- Draws in plastic pellets up to 5 mm, melts them and pumps the melt down to a nozzle.
- Datum: the drive coupling's lower face, z = 0, on the vertical axis.
- Coupling: 8.03 mm D-bore with its flat 3.02 mm from the axis, free for 7.7 mm upward; an M4 set screw bears on the flat at z = 4.
- Housing: 16.5 mm bore down to z = −41, then a 16.1 mm barrel to z = −98, where it narrows.
- Pellets enter from one side between z = −5 and −40.
- Heaters surround z = −60 to −80 (360 °C) and −84 to −104 (450 °C).
- Loads: 2 kN upward thrust; 3.2 N m, 6.5 N m peak; 60 rpm.
- It must lift out upward.
- 300 a year.

Pellet size comes first. A channel 5.2 mm deep admits 5 mm pellets and leaves a 5.6 mm core in a 16 mm screw. At 6.5 N m that core sees 16T/πd³ = 190 MPa, which hardened 420 stainless carries.

The channel is round, so one 9.525 mm ball mill cuts its whole length at a 12 mm lead. It keeps full depth to z = −71, about a turn inside the upper heater, then rises to 2.4 mm by z = −89 to compress the melt. At the top it runs out near z = −6, leaving a plain collar under the shoulder.

The shoulder passes the thrust to the coupling over about 150 mm², at 13 MPa. Above it a 7.98 mm stub, 7 mm long with a 1 mm flat, takes the torque. No tool leaves a sharp corner where stub and shoulder meet, and a radius of even 0.2 mm would ride on the edge of the coupling's bore, which has no chamfer and only 0.025 mm a side to spare, and hold the shoulder off its seat. So the stub has an undercut at the shoulder, 1 mm wide and 1.2 mm deep, with corner radii of at most 0.2 mm: the flat's foot would keep a radius too, so the groove passes 0.2 mm below the flat. The 5.6 mm neck that it leaves sees 190 MPa at 6.5 N m, like the core; its corners about double that locally, which the hardened steel still carries.

The blank is turned, milled, hardened to 50 HRC and ground, leaving 0.05 mm a side in the barrel.

CAD program (build123d, mm):

```python
"""Extruder screw. Metering, compression and feed zones from the tip up. Origin at the shoulder that bears on the coupling."""

from build123d import *

THRUST_BEARING = (15, 35, 11)
THROAT_Z = 400
THROAT_H = 62
THROAT_TOP = THROAT_Z + THROAT_H
BEARING_Z = THROAT_TOP - THRUST_BEARING[2]
BARREL_CONE = 345
SCREW_D, SCREW_LEAD, CHANNEL_D, FEED_DEEP, METER_DEEP = 16, 12, 9.525, 5.2, 2.4  # round channel of a 3/8 inch ball mill: pellets to 5 mm, compression 2.3 to 1
SCREW_TIP, TAPER_ZS, RUN_OUT_ZS, STUB_D, STUB_LONG, FLAT_DEEP = BARREL_CONE, (354, 372), (429, 435), 8, 7, 1  # full depth until a turn inside the upper heater
COUPLING_HEAD = 8
SHOULDER_Z = BEARING_Z - COUPLING_HEAD
UNDERCUT_WIDE, UNDERCUT_DEEP, UNDERCUT_ROUND = 1, 1.2, 0.2  # at the stub's foot, below its flat, so that the shoulder seats; corner radii at most this
NECK_R = STUB_D / 2 - 0.01 - UNDERCUT_DEEP


def turned(*outline):
    """A body of revolution about z from (radius, z) corners."""
    with BuildPart() as body:
        with BuildSketch(Plane.XZ):
            Polygon(*outline, align=None)
        revolve(axis=Axis.Z)
    return body.part


SCREW_OUTLINE = [(3, SCREW_TIP), (SCREW_D / 2, SCREW_TIP + 3), (SCREW_D / 2, SHOULDER_Z),
                 (NECK_R, SHOULDER_Z), (NECK_R, SHOULDER_Z + UNDERCUT_WIDE), (STUB_D / 2 - 0.01, SHOULDER_Z + UNDERCUT_WIDE),
                 (STUB_D / 2 - 0.01, SHOULDER_Z + STUB_LONG - 0.5), (STUB_D / 2 - 0.5, SHOULDER_Z + STUB_LONG)]
CHANNEL_ZS = (SCREW_TIP - SCREW_LEAD // 2, RUN_OUT_ZS[1])


def channel_at(z):
    """The centre of the channel's round section at a height; a right-hand helix that rises out of the screw under its collar."""
    share = lambda ends: min(max((z - ends[0]) / (ends[1] - ends[0]), 0), 1)
    deep = METER_DEEP + (FEED_DEEP - METER_DEEP) * share(TAPER_ZS) - (FEED_DEEP + 1) * share(RUN_OUT_ZS) ** 2
    return Vector((SCREW_D + CHANNEL_D) / 2 - deep, 0, z - SHOULDER_Z).rotate(Axis.Z, 360 * (z - CHANNEL_ZS[0]) / SCREW_LEAD)


helix = Edge.make_spline([channel_at(half / 2) for half in range(2 * CHANNEL_ZS[0], 2 * CHANNEL_ZS[1] + 1)])
with BuildPart() as screw:
    add(turned(*[(r, z - SHOULDER_Z) for r, z in [(0, SCREW_TIP), *SCREW_OUTLINE, (0, SHOULDER_Z + STUB_LONG)]]))
    fillet(screw.edges().filter_by(GeomType.CIRCLE).filter_by(lambda e: abs(e.radius - NECK_R) < 0.01), UNDERCUT_ROUND)
    with BuildSketch(Plane(helix @ 0, z_dir=helix % 0)):
        Circle(CHANNEL_D / 2)
    sweep(path=helix, is_frenet=True, mode=Mode.SUBTRACT)
    with Locations((STUB_D / 2 - FLAT_DEEP, 0, 0)):
        Box(STUB_D, STUB_D, STUB_LONG, align=(Align.MIN, Align.CENTER, Align.MIN), mode=Mode.SUBTRACT)

result = screw.part
```
